- Clamps a hot end into a printer's extruder and releases it for cleaning while the motor stays in place.
- Datum: filament axis, level with the motor's shaft; x right, y to the rear, z up, in mm.
- Hot end: neck 12 across from z = -19.7 to -13.7, between 16 mm collars; fins 22.3 across below; heater block at 260 °C from z = -55.
- Body: flat face at y = 0, below z = -21.5, with screw holes at x = ±12.5, z = -24.6, whose M3 threads lie at the rear, from y = 14 to 18. Above that it has a pocket from x = -15.2 to 8.1, and behind the neck a rib that stands in the groove, with its face at y = 6.
- Motor: rear face at y = -12.5, underside at z = -21.15.
- A fan blows from the left, from x = -26, with one M3 screw at y = -21, z = -26, and another in the body.
- On the front face, y = -18: M3 threads for a probe at (x -18.5, z -38) and a blower at (12.5, -37).
- The filament pushes down with up to 61 N.
- 20 a year.

The neck lies higher than the motor's underside, so the cover grips it with a tongue that reaches up behind the motor. The tongue ends at y = -10.2, 2.3 mm behind the motor's face. With the cover's two screws and the fan's screw out, cover and hot end can thus move 2.2 mm forward, clear of the body's rib, and then drop.

The tongue is 5.4 mm high in the 6 mm groove. The cover touches the body only at a heel along its lower edge and stands 0.3 mm off elsewhere. Its two screws close that gap and press the tongue on the neck.

A tunnel leads the fan's air across the fins. The underside is relieved by 1.5 mm over the heater block. Inserts in the front take probe and blower, and one in a lug at the left takes the fan's screw.

ASA stands the warmth better than PETG. The cover is printed on its left side, so that the layers run up the tongue and bending does not part them. The neck's seat stops short where it would overhang in that position. The tongue itself starts 11 mm above the printer's bed and needs support under it.

CAD program (CadQuery, mm):

```python
"""Extruder cover. It bears on the body by its heel, and its screws draw the tongue onto the hot end's neck until the gap is shut."""

import cadquery as cq

M3 = 3.4
INSERT_D, INSERT_DEEP = 4, 5.5                  # M3 heat-set insert
MOTOR_S = 42.3
E_FACE, BODY_X, BODY_Z, COVER_FRONT = -12.5, (-26, 16.5), (-53, 18), -18
COVER_SCREWS, COVER_SHIFT = [(-12.5, -24.6), (12.5, -24.6)], 2.2       # under the motor; cover and hot end come out so far to the front, and then down
COVER_TONGUE, NECK_D, NECK_Z, COLLAR_BORE = (-15, 7.9), 12, (-19.2, -13.8), 16.2     # the tongue grips the V6's groove, between the motor's lower screws
COVER_PINCH = 0.3                               # its screws spring the cover so far, and then it lies on the body
FAN_AT = (-5, -42)
FAN_P = 32
PROBE_AT = (-18.5, -30)
PROBE_SCREW_Z = -38
BLOWER_FOOT_SCREW = (12.5, -37)


def block(x, y, z):
    """A box between two limits on each axis."""
    return (
        cq.Workplane("XY")
        .box(x[1] - x[0], y[1] - y[0], z[1] - z[0], centered=False)
        .translate((x[0], y[0], z[0]))
    )


FAN_SCREW = (FAN_AT[0] - FAN_P / 2, FAN_AT[1] + FAN_P / 2)     # y, z
UNDER_MOTOR, TUNNEL_Z = -MOTOR_S / 2 - 0.5, (-50, -25)

# The room for the hot end's lower collar and its fins; the fan blows through the tunnel.
hot_end_seat = (
    cq.Workplane("XZ")
    .polyline([
        (0, NECK_Z[0]), (COLLAR_BORE / 2, NECK_Z[0]), (COLLAR_BORE / 2, -24),
        (12, -26), (12, BODY_Z[0]), (0, BODY_Z[0]),
    ])
    .close()
    .revolve(360, (0, 0, 0), (0, 1, 0))
)
neck = (
    cq.Workplane("XY", origin=(0, 0, NECK_Z[0]))
    .circle(NECK_D / 2)
    .extrude(NECK_Z[1] - NECK_Z[0])
)

COVER_INSERTS = [(PROBE_AT[0], PROBE_SCREW_Z), BLOWER_FOOT_SCREW]

front = cq.Workplane("XZ", origin=(0, COVER_FRONT, 0))
screw_holes = front.pushPoints(COVER_SCREWS).circle(M3 / 2).extrude(COVER_FRONT)
insert_holes = front.pushPoints(COVER_INSERTS).circle(INSERT_D / 2).extrude(-INSERT_DEEP)
fan_insert_hole = (
    cq.Workplane("YZ", origin=(BODY_X[0], 0, 0))
    .center(*FAN_SCREW)
    .circle(INSERT_D / 2)
    .extrude(INSERT_DEEP)
)

cover = (
    block(BODY_X, (COVER_FRONT, -COVER_PINCH), (BODY_Z[0], UNDER_MOTOR))
    .union(block(BODY_X, (-COVER_PINCH, 0), (BODY_Z[0], TUNNEL_Z[0])))
    .union(block(COVER_TONGUE, (E_FACE + COVER_SHIFT + 0.1, -COVER_PINCH), (UNDER_MOTOR, NECK_Z[1])))
    .union(block((BODY_X[0], BODY_X[0] + 7), (FAN_SCREW[0] - 4, COVER_FRONT), (FAN_SCREW[1] - 4.5, UNDER_MOTOR)))
    .cut(hot_end_seat)
    .cut(block((BODY_X[0], 0), (-11, 6), TUNNEL_Z))
    .cut(block((0, BODY_X[1]), (-11, 11), TUNNEL_Z))
    .cut(block((-11, 11), (-11, 15), (BODY_Z[0], BODY_Z[0] + 1.5)))          # keeps off the heater block
    .cut(screw_holes)
    .cut(neck)
    .cut(block((0, COVER_TONGUE[1]), (-4.5, 0), (UNDER_MOTOR, NECK_Z[1])))  # the seat ends where it would overhang in printing
    .cut(insert_holes)
    .cut(fan_insert_hole)
)

result = cover
```
